Design the front panel of a robot's chest, with two speakers behind it. Datum: floor under the middle, y to the back.

The torso halves leave an opening from z 737 up to a crease at about z 1,006. It is ±56 wide at the foot, ±75 at z 740 with a 17 mm corner, ±84 at 850 and ±88.5 at 1,000. Between the halves, the apron closes it from below, out to x ±55, with its top edge at z 735.8; the light cover begins 0.2 mm above the crease. The torso's surface at the axis lies at y −120, −126, −135 and −143, at z 740, 845, 931 and 1,006.

Sheet brackets with M4 clearance holes face the panel at (±42, −98), z 836 and 931; screws come from behind. The speakers are 44 mm across, centred on (±27, 974), with their fronts at y −112. A taped-on grille, 2.35 mm thick, covers it above z 944 (969 beyond x ±77) and stands 1 mm proud.

A hand may push with 100 N. 800 a year.

A panel flush with the torso would show every error at its long seams. I set it 2.5 mm deeper, parallel to the torso's surface, with a gap of 0.5 to 0.8 mm to the torso halves and the light cover, so small steps don't catch the eye. Beside the apron the torso's edges are nearly level, and an outline only moved in sideways by 0.5 mm would clear them by just 0.3 mm; so the panel's foot lies 0.2 mm higher. Above the apron, with its top at z 735.8, the gap is still 1.5 to 1.8 mm. I ask the apron's designer to raise that top by 1 mm, to z 736.8, before the tools are cut; that leaves 0.5 to 0.8 mm there too.

It is injection moulded in PC-ABS, 3 mm thick, and painted. The curve, the recess and the hidden fixings come out of one tool that opens straight forward, with 0.7° of draft on the edges. Four bosses run back to the brackets and take M4 heat-set inserts; a push of 100 N passes through them.

The grille lies in a recess 1.5 mm deep. With 0.15 mm of tape under its 2.35 mm, it stands 1 mm proud, and 1.5 mm of floor remains behind it. In that floor are two openings of 50 × 40 mm for the speakers. They leave 10 mm of floor below for the tape, and an 8 mm bar between them.

CAD program (build123d, mm):

```python
"""Chest panel."""

from functools import cache
from math import acos, copysign, cos, hypot, pi, radians, sin, tan
from typing import NamedTuple
from build123d import *

WALL = 3
SEAM = 0.5
DRAFT = 1.2
FAR = 450  # clear of every cover
BODY = [
    (290, 0, 242, -271, 265, 10, 2.60, 24),
    (302, 0, 234, -263, 256, 10, 2.60, 21),
    (322, 0, 219, -245, 238, 10, 2.55, 16),
    (356, 0, 197, -218, 207, 10, 2.50, 7),
    (392, 0, 179, -195, 182, 8, 2.47, 2),
    (464, 0, 153, -165, 148, 6, 2.45, 0),
    (536, 0, 134, -145, 125, 4, 2.42, 0),
    (608, 0, 121, -131, 108, 2, 2.42, 0),
    (680, 0, 114, -123, 99, 2, 2.42, 0),
    (750, 0, 114, -120, 100, 2, 2.38, 0),
    (850, 0.04, 125, -126, 109, 6, 2.28, 0),
    (950, 0.14, 139, -135, 120, 10, 2.20, 0),
    (1040, 0.24, 153, -143, 130, 12, 2.15, 0),
]
WAIST_Z = 660
CHEST = [(56, 737), (75, 740, 17), (84, 850, 600), (88.5, 1000)]  # x, z of its edge
CHEST_SUNK = 2.5
FOOT_RISE = 0.2  # beside the apron the torso's edges are nearly level: a move sideways hardly clears them
GRILLE = [(0, 944), (58, 945, 16), (77, 969, 10), (95, 970), (95, 1040), (0, 1040)]
HOLE_UP = 14
INSERT_BORE = 4.88
BRACKET_Z = (620, 850, 945)
BRACKET_FRONT = -98
PANEL_X = 42
CLEAR = {2: 2.4, 3: 3.4, 4: 4.5, 5: 5.5, 6: 6.6, 8: 9}
Y = Vector(0, 1, 0)
FRONT = Plane.XZ
SIDE = Plane.YZ


def both(half):
    """An outline from its +x half."""
    return [*half, *((-p[0], *p[1:]) for p in reversed(half) if p[0])]


def oblong(w, h, r, u=0, v=0):
    return [(u + a * w / 2, v + b * h / 2, r) for a, b in ((-1, -1), (1, -1), (1, 1), (-1, 1))]


def corners(points):
    """The corners of an outline with the ways to their neighbours, and their radii."""
    spots = [Vector(p[0], p[1]) for p in points]
    for k, p in enumerate(points):
        back, on = (spots[k - 1] - spots[k]).normalized(), (spots[(k + 1) % len(spots)] - spots[k]).normalized()
        if back.dot(on) > -0.999999:
            yield spots[k], back, on, p[2] if len(p) > 2 else 0


def grown(points, by, radii=True):
    """The outline moved outward."""
    hand = copysign(1, sum(a[0] * b[1] - a[1] * b[0] for a, b in zip(points, [*points[1:], points[0]])))
    out = []
    for at, back, on, r in corners(points):
        bulge = hand * on.cross(back).Z
        moved = at - (back + on) * (by / bulge)
        out.append((moved.X, moved.Y, r and max(r + radii * copysign(1, bulge) * by, 0.8)))
    return out


def rim(points):
    """A closed wire through (u, v) or (u, v, radius)."""
    turns, edges = [], []
    for at, back, on, r in corners(points):
        half = acos(back.dot(on)) / 2
        turns.append((at + back * (r / tan(half)), at + (back + on).normalized() * (r / sin(half) - r), at + on * (r / tan(half)), r))
    for (start, middle, end, r), following in zip(turns, [*turns[1:], turns[0]]):
        edges += [Edge.make_three_point_arc(start, middle, end)] if r else []
        edges += [Edge.make_line(end, following[0])] if (following[0] - end).length > 1e-6 else []
    return Wire(edges)


def prism(plane, points, low=-FAR, high=FAR):
    return Solid.extrude(Face(plane.offset(low) * rim(points)), plane.z_dir * (high - low))


def tapered(plane, points, low, high, angle=DRAFT):
    """A drafted prism: the outline holds on the plane, and shrinks along its normal."""
    return Solid.make_loft([plane.offset(h) * rim(grown(points, -h * tan(radians(angle)), False)) for h in (low, high)], True)


def rod(at, way, d, length, draft=0):
    """A cylinder from at along way, or a cone that widens by the draft."""
    plane = Plane(origin=at, z_dir=way)
    return Solid.make_cone(d / 2, d / 2 + length * tan(radians(draft)), length, plane) if draft else Solid.make_cylinder(d / 2, length, plane)


def common(body, *others):
    for other in others:
        body = Compound(body.intersect(other).solids())
    return body


def girth(z, rise, half, front, rear, widest, full, flats, count=16):
    """A section round the body: a front and a rear curve, which lean in from the widest line by the draft."""
    edges = []
    for reach, way in ((front - widest, 1), (rear - widest, -1)):
        lean, points = tan(radians(DRAFT)) * abs(reach), []
        for k in range(count + 1):
            c, s = cos(pi * k / count), sin(pi * k / count) * (0 < k < count)
            r = (abs(c) ** full + s**full) ** (-1 / full)
            off = abs(90 - 180 * k / count)
            r *= 1 - (way > 0 and 9 < off < 63) * flats / 260 * sin(pi * ((off - 9) / 54 % 1) ** 0.75) ** 2
            y = widest + reach * r * s
            points.append(Vector(way * r * c * (half - lean * r * s), y, z + rise * y))
        ways = [Vector(-way * lean, end * reach, end * reach * rise) * (pi / count) for end in (1, -1)]
        edges.append(Edge.make_spline(points, ways, parameters=list(range(count + 1)), scale=False))
    return Wire(edges)


def row_at(rows, z):
    """The row at that height, on smooth curves through the given ones."""
    k = max(min(sum(r[0] <= z for r in rows) - 1, len(rows) - 2), 0)
    rate = lambda i: [(b - a) / (rows[i + 1][0] - rows[i][0]) for a, b in zip(rows[i], rows[i + 1])]
    slope = lambda i: [2 * p * q / (p + q) if p * q > 0 else 0 for p, q in zip(rate(max(i - 1, 0)), rate(min(i, len(rows) - 2)))]
    h = rows[k + 1][0] - rows[k][0]
    t = (z - rows[k][0]) / h
    return [(1 + 2 * t) * (1 - t) ** 2 * a + t * (1 - t) ** 2 * h * p + t * t * (3 - 2 * t) * b + t * t * (t - 1) * h * q for a, b, p, q in zip(rows[k], rows[k + 1], slope(k), slope(k + 1))]


def steps(low, high, count):
    return [low + (high - low) * k / (count - 1) for k in range(count)]


def body_row(z, inset):
    """The body's row, that far under its surface."""
    row, above = row_at(BODY, z), row_at(BODY, z + 1)
    half, front, rear = (inset * hypot(1, above[i] - row[i]) for i in (2, 3, 4))
    return (*row[:2], row[2] - half, row[3] + front, row[4] - rear, *row[5:])


class Form(NamedTuple):
    """A moulding, in the terms of its tool: the skin that the cavity forms, and all that is taken from it."""

    skin: Solid
    hollow: list  # the room inside and all behind the rim, formed by the core
    bosses: list = []  # stand in the hollow
    windows: list = []  # openings, seats and screw wells, from the cavity's side
    slides: list = []  # (opening, way): across the pull
    drilled: list = []  # (where on the skin, way out): countersunk for M3 after moulding
    tabs: list = []  # (where on a tab, way out): drilled through for M3

    def core(self):
        room = self.hollow[0]
        for more in self.hollow[1:]:
            room = room.fuse(more)
        return room.cut(*self.bosses) if self.bosses else room

    def shell(self):
        return self.skin.cut(self.core())

    def openings(self):
        return [*self.windows, *(opening for opening, _ in self.slides), *(countersunk(*hole) for hole in self.drilled), *(rod(at + way, -way, CLEAR[3], 4) for at, way in self.tabs)]


def boss(at, way, length=60, bore=INSERT_BORE):
    """A cored boss: its end face lies at at, and it runs along way into the wall."""
    return rod(at, way, 1.15 * bore + 3, length, 0.6).cut(rod(at, way, bore, length, -0.55))


def countersunk(at, way, depth=5):
    """The hole for an M3 screw to ISO 10642 whose head lies flush at at."""
    return rod(at + way * 0.5, -way, 7.8, 2.2, -45).fuse(rod(at, -way, 3.4, depth))


def pair(x, y, z):
    return [Vector(x, y, z), Vector(-x, y, z)]


@cache
def flank(inset):
    """The torso's body, that far under its surface, and run on past the crease."""
    return Solid.make_loft([girth(*body_row(z, inset)) for z in steps(WAIST_Z + 20, BODY[-1][0] + 20, 8)])


def moved_in(line, by=SEAM):
    return [(p[0] - by, *p[1:]) for p in line]


CHEST_BOSSES = [p for z in BRACKET_Z[1:] for p in pair(PANEL_X, BRACKET_FRONT, z - HOLE_UP)]


def under_crease(by):
    z, rise = BODY[-1][:2]
    return prism(SIDE, [(-200, 600), (200, 600), (200, z + by + 200 * rise), (-200, z + by - 200 * rise)])


def chest_zone():
    line = [(x, z + FOOT_RISE, *r) for x, z, *r in moved_in(CHEST)]
    edge = [(0, line[0][1]), *line, (CHEST[-1][0] - SEAM, 1040), (0, 1040)]
    return common(tapered(FRONT.offset(88), both(edge), -48, 112, 0.7), under_crease(-0.3))


@cache
def chest_form():
    seat = prism(FRONT, grown(both(GRILLE), 0.3), 40, 200).cut(flank(CHEST_SUNK + 1.5))
    mouths = [prism(FRONT, oblong(50, 40, 10, x, 974), 40, 200) for x in (29, -29)]
    return Form(common(flank(CHEST_SUNK), chest_zone()), [flank(CHEST_SUNK + WALL)], [boss(p, -Y) for p in CHEST_BOSSES], [seat, *mouths])


with BuildPart() as panel:
    add(chest_form().shell())
    for opening in chest_form().openings():
        add(opening, mode=Mode.SUBTRACT)

result = panel.part
```
